A lifting pedestal is closed by a steel lid, 12 mm thick, which carries the gear motor and rests on two upright mast channels. Each channel turns its flat back, 65 mm wide, toward the pedestal's end wall some 100 mm away, and your part gives the lid something to be fastened to there: an M10 screw comes down through the lid 18 mm behind that back, on its centre line. The lift chain pulls the lid down 42 mm to one side of the channels' middle, which is past their edge, so it tries to tip the lid and the screws hold it: about 0.2 kN each in normal running, and up to 6 kN if the lift is driven onto its upper stops. We use 240 a year.

The channel's own end is too thin to thread, so a small block is welded to its back, flush with the top. The lid then lies on channel and block together.

It is mild steel, laser-cut from 15 mm plate to 36 x 50 mm, and tapped M10 right through its middle. That puts the thread 18 mm from the channel's back. A 25 mm screw through the 12 mm lid gets 13 mm of thread, more than its own diameter, and doesn't stick out below.

The 50 mm width leaves 7.5 mm of the channel's back free on each side for the weld. The hole sits in the middle both ways, so either long side can be welded to the channel. At 6 kN the block's root, with a modulus of 50 x 15² / 6 = 1,875 mm³, sees 6,000 x 18 / 1,875 = 58 MPa.

The model, in CadQuery:

```python
"""Column lug."""

import cadquery as cq

COLUMN_LUG = (36, 50, 15)

result = (
    cq.Workplane("XY")
    .box(*COLUMN_LUG, centered=(True, True, False))
    .faces(">Z")
    .workplane()
    .hole(10)
)
```
